- Keeps rain out between a kiosk head and its hinged rear cover.
- Datum: middle of the joint; x across, z up.
- The head's rim is 470 x 444 outside and 18 wide, in 1.5 mm steel with folded edges. The cover is a flat 1.5 mm sheet.
- The gap between them, screwed down, is 2 mm. Steel spacer rings, 8 mm outside and 2 thick, set it at every screw.
- Eleven M4 screws: x ±224.5 at z ±60 and ±180; x -160, 0 and 160 at z 211.5. Three hinges hold the lower edge.
- For repairs the eleven screws come out, and the cover folds down on its hinges until it hangs level, seal up. The rings must then stay in place, and the seal must stay on the cover.
- Sun, frost and rain, -20 to 45 °C.
- 300 a year.

A flat gap with many screws through it suits a flat frame, die-cut in one piece from self-adhesive closed-cell EPDM foam. With no joint at the corners there is nothing to open there.

The foam is 3 mm thick and is squeezed by a third, to the 2 mm that the rings set. At about 12 kPa over 26,000 mm² it pushes back with some 310 N, spread over eleven screws and three hinges, which a 1.5 mm cover can bear.

The frame is 464 x 438 mm and 15 mm wide. It stays 3 mm inside the rim's edge, off the folded corner. The screws run down the middle of its width, with 3.6 mm of foam either side of each hole.

Those holes are 7.7 mm for 8 mm rings, so the foam grips the rings when the screws are out. The adhesive side goes on the cover.

The part in build123d (millimetres):

```python
"""Cover seal. It lies flat here: y is up on the head, and z runs through the foam from its adhesive side at z = 0."""

from build123d import *

T = 1.5  # sheet of the head and its cover
FOAM = 3
HEAD_W = 470
HEAD_H = 466
HEAD_LIP = 18
HEAD_SILL = 40
COVER_SCREW_IN = 10.5
COVER_SPACER = 8
SPACER_HOLE = COVER_SPACER - 0.3  # the foam grips its spacers, so that they stay in with the screws out
COVER_SEAT_H = HEAD_H - HEAD_SILL + HEAD_LIP
COVER_ROW_X = (-160, 0, 160)  # three screws above, three hinges below
LEFT_SCREWS, RIGHT_SCREWS = ([(side * (HEAD_W / 2 - COVER_SCREW_IN), z) for z in (-180, -60, 60, 180)] for side in (-1, 1))
TOP_SCREWS = [(x, COVER_SEAT_H / 2 - COVER_SCREW_IN) for x in COVER_ROW_X]
COVER_SCREWS = LEFT_SCREWS + RIGHT_SCREWS + TOP_SCREWS


def holes(face, d, places, t):
    """Round holes through a sheet that lies on either side of the plane."""
    with BuildSketch(face) as pattern:
        with Locations(*places):
            Circle(d / 2)
    extrude(pattern.sketch, t, both=True, mode=Mode.SUBTRACT)


def foam_frame(w, h, width, t):
    with BuildPart() as seal:
        with BuildSketch():
            RectangleRounded(w, h, 3)
            RectangleRounded(w - 2 * width, h - 2 * width, 1, mode=Mode.SUBTRACT)
        extrude(amount=t)
    return seal.part


with BuildPart() as seal:
    add(foam_frame(HEAD_W - 4 * T, COVER_SEAT_H - 4 * T, HEAD_LIP - 2 * T, FOAM))
    holes(Plane.XY, SPACER_HOLE, COVER_SCREWS, FOAM)

result = seal.part
```
